We need the running wheel of a belt tensioner's pulley, 100,000 a year. The back of a ribbed belt, 21.4 mm wide, runs on it and wants at least 60 mm of diameter.

Measure from the wheel's mid-plane. The bearing is centred on it: 40 mm outside, 12 mm wide, its outer ring's plain face reaching in to 35 mm diameter, with a seal inside that. On one side a fixed arm passes at 15.5 mm. On the other a fixed dust shield covers the bearing. The shield's edge, 52.5 to 54.5 mm across, dips to 10.2 mm from the mid-plane.

The belt presses with about 560 N in service and 1,750 N at peaks, at 5,000 rev/min on average. Expect grit, spray and −30 to +100 °C. Cost counts.

Glass-filled polyamide (PA6-GF30), injection moulded round the bearing, makes the wheel and fixes it to the bearing in one shot. Lips 1.5 mm thick reach in to 37 mm diameter on both sides, so the outer ring can't creep out and its seal stays free.

The wheel is 70 mm across and 26 mm wide, which leaves almost 2 mm of flat face beside each edge of the belt and 2.5 mm to the arm. The face falls 0.13 mm in radius from the middle to each edge, as draft for a mould that parts on the mid-plane.

Thick plastic would sink and pull out of round, so the rim is 2.8 mm, the hub 3 mm and the web 2 mm. Stiffness comes from 26 thin ribs a side, 0.9 to 1 mm thick at their crests. Their tops slope up from hub to rim and pass 1.4 mm under the shield's edge; at full height they would hit it.

CAD program (FreeCAD, mm):

```python
"""Wheel."""

import math

import FreeCAD as App
import Part
from FreeCAD import Vector

WHEEL_D = 70
WHEEL_W = 26
WHEEL_RIM = 2.8
RIBS, RIB_T, RIB_DROP = 26, 0.9, 1.5
HUB_D, HUB_LIP_D, HUB_LIP, WEB = 46, 37, 1.5, 2
BEARING_D = 40
BEARING_W = 12

ORIGIN, Z_AXIS = Vector(0, 0, 0), Vector(0, 0, 1)


def turned(*profile):
    """A solid of revolution about Z through (radius, z) or (radius, z, corner radius)."""
    points = [Vector(p[0], 0, p[1]) for p in profile]
    points.append(points[0])
    edges = []
    last = points[0]
    for i, p in enumerate(profile[1:], 1):
        start = end = points[i]
        arc = None
        if len(p) == 3:
            corner = p[2]
            back = (points[i - 1] - points[i]).normalize()
            ahead = (points[i + 1] - points[i]).normalize()
            inward = (back + ahead).normalize()
            angle = back.getAngle(ahead) / 2
            start = points[i] + back * (corner / math.tan(angle))
            end = points[i] + ahead * (corner / math.tan(angle))
            middle = points[i] + inward * (corner / math.sin(angle) - corner)
            arc = Part.Arc(start, middle, end).toShape()
        edges.append(Part.LineSegment(last, start).toShape())
        if arc:
            edges.append(arc)
        last = end
    edges.append(Part.LineSegment(last, points[0]).toShape())
    return Part.Face(Part.Wire(edges)).revolve(ORIGIN, Z_AXIS, 360)


half, hub_half, rim = WHEEL_W / 2, BEARING_W / 2 + HUB_LIP, WHEEL_D / 2 - WHEEL_RIM
wheel = turned((BEARING_D / 2, 0), (WHEEL_D / 2, 0), (WHEEL_D / 2 - 0.13, half, 0.4), (rim + 0.1, half), (rim - 0.1, WEB / 2, 0.8),
               (HUB_D / 2, WEB / 2, 0.8), (HUB_D / 2 - 0.15, hub_half), (HUB_LIP_D / 2 + 0.1, hub_half), (HUB_LIP_D / 2, BEARING_W / 2), (BEARING_D / 2, BEARING_W / 2))

rib_foot = (RIB_T + 0.25) / 2
rib_top = rib_foot - half / math.tan(math.radians(89.4))
rib_section = Part.Face(Part.makePolygon([
    Vector(0, -rib_foot, 0), Vector(0, rib_foot, 0), Vector(0, rib_top, half), Vector(0, -rib_top, half), Vector(0, -rib_foot, 0),
]))
# half a turn keeps the seam of the envelope off the rib
envelope = turned((HUB_D / 2 - 1, 0), (rim + 1, 0), (rim + 1, half - RIB_DROP), (HUB_D / 2 - 1, hub_half - 1)).rotated(ORIGIN, Z_AXIS, 180)
rib = rib_section.extrude(Vector(WHEEL_D / 2, 0, 0)).common(envelope)
ribs = [rib.rotated(ORIGIN, Z_AXIS, i * 360 / RIBS) for i in range(RIBS)]

wheel = wheel.multiFuse(ribs).removeSplitter()
result = wheel.fuse(wheel.mirror(ORIGIN, Z_AXIS)).removeSplitter()
Part.show(result)
```
